This part closes the top of a small air cylinder that opens a purge valve. It seats the return spring and stops the piston. Heights count from the shoulder it screws down to, on a base 38 mm square that can carry up to 25 mm of male M34 × 1 thread.

The piston runs in a 30 mm bore, and its top face is at 3 mm when shut. The spring on it is 25 mm outside and 50 mm free, and must be 31 mm long when fitted, giving 170 N. An 18 mm shoulder on the piston starts at 31.5 mm and must stop after 2.5 mm. Its 8 mm stem ends at 41.8 mm and must show above the part as an indicator, with no air escaping round it. The spring room breathes through an M5 hose fitting on top. Thrust reaches about 500 N: 350 N from 5.5 bar of air under the piston, which has a 10 mm rod, and the rest to allow for liquid at 4.1 bar, which pushes the valve's diaphragm the same way. A fitter must be able to open it safely by hand; 400 a year.

The roof has to be at 34 mm: that gives the spring its 31 mm and stops the piston after 2.5 mm. With 6 mm of metal above for the stem seal and the M5 vent, the cap is 40 mm high, and the stem shows 1.8 mm when shut.

The danger is the spring when the cap comes off. It has 19 mm to relax, so the female thread is 23 mm long, with a 2 mm relief above it. On a 24 mm male thread the spring goes slack about four turns before the cap is free.

It is turned from 6061 bar, 37 mm across so that it stays inside the base, and anodised. The side wall is thinnest at the thread relief, 1.3 mm; 500 N over its 146 mm² is 3.4 MPa. The stem runs in an 8.2 mm hole with an O-ring groove inside the roof. The lip left under this groove is the thinnest metal, 1.2 mm; the groove is 11 mm across, so the piston's 18 mm shoulder bears mostly on the full roof outside it. The vent is 11 mm off centre, clear of that groove.

The model, in build123d:

```python
"""Actuator cap."""

from types import SimpleNamespace as Sizes
from build123d import *

LARGE = Sizes(thread=25.4, pitch=25.4 / 20, nose=20.5, bore=16)  # 3/4 in flare for PFA tube, 1-20 UNEF
SMALL = Sizes(thread=19.05, pitch=25.4 / 20, nose=14.5, bore=9.65)  # 1/2 in flare, 3/4-20 UNEF
SCREW = 4
AIR_PORT = 5
PLAY = 0.2
SUPPLY = Sizes(
    cap_d=44, cap_z=81.5, cap_h=13, cap_edge=0.5,
    rim=44, chamber=34, seat=LARGE.bore, land=1.5, seat_h=5, reach=15, lift=4, neck=10, disc=21,
    rod=12, rod_seal=30, bore=36, floor=40.5, piston=46, mouth=59, thread=41, spigot=9,
    tail=23, stop=77.5, stem=9, top=82, screw=6, screw_l=25,
    roof=89.5, wire=3.5, coil=32, turns=5, free=60)  # 278 N shut, checked to 5%, 323 N open
PURGE = Sizes(
    cap_d=37, cap_z=26, cap_h=40, cap_edge=1, stem=8, top=67.8, screw=SCREW, screw_l=10,
    rim=33, chamber=25, seat=SMALL.bore, land=1, seat_h=2, reach=15, lift=2.5, neck=8.5, disc=16.5,
    rod=10, rod_seal=14, bore=30, floor=20, piston=21, mouth=49, tail=18, stop=60,
    thread=34, spigot=24,  # the spring is slack four turns before the cap comes off
    roof=60, wire=2.8, coil=25, turns=5.5, free=50)  # 170 N shut, checked to 5%, 192 N open
PISTON_H = 8
RELIEF = 2
ROD_SEAL = Sizes(cord=1.8, depth=1.5, width=2.4)
SUPPLY.fitted, PURGE.fitted = (v.roof - v.piston - PISTON_H for v in (SUPPLY, PURGE))
TOP_PORT_X = 11
STEM_SEAL_Z = 36.4
UP = (Align.CENTER, Align.CENTER, Align.MIN)


def turned(profile):
    """A solid of revolution about z from (diameter, z) corners; a point marked "arc" is the middle of one."""
    points = [(p[0] / 2, *p[1:]) for p in profile]
    with BuildPart() as solid:
        with BuildSketch(Plane.XZ):
            with BuildLine():
                for a, b, c in zip(points[-1:] + points, points, points[1:] + points):
                    if "arc" in b:
                        ThreePointArc(a, b[:2], c)
                    elif "arc" not in c:
                        Line(b, c)
            make_face()
        revolve(axis=Axis.Z)
    return solid.part


def stub(outline):
    return turned([(0, outline[0][1]), *outline, (0, outline[-1][1])])


def cap_outline(v):
    d, c = v.cap_d, v.cap_edge
    return [(d - 2 * c, 0), (d, c), (d, v.cap_h - c), (d - 2 * c, v.cap_h)]


def cap_thread(v):
    depth = v.spigot + 1
    return [(v.thread + 0.4, depth), (v.thread + 0.4, depth - RELIEF), (v.thread, depth - RELIEF), (v.thread, 0)]


with BuildPart() as cap:
    add(stub(cap_outline(PURGE)))
    add(stub(cap_thread(PURGE)), mode=Mode.SUBTRACT)
    Cylinder(PURGE.bore / 2, PURGE.roof - PURGE.cap_z, align=UP, mode=Mode.SUBTRACT)
    Hole((PURGE.stem + PLAY) / 2)
    with Locations((0, 0, STEM_SEAL_Z)):
        Cylinder(PURGE.stem / 2 + ROD_SEAL.depth, ROD_SEAL.width, mode=Mode.SUBTRACT)
    with Locations((TOP_PORT_X, 0)):
        Hole(AIR_PORT / 2)

result = cap.part
```
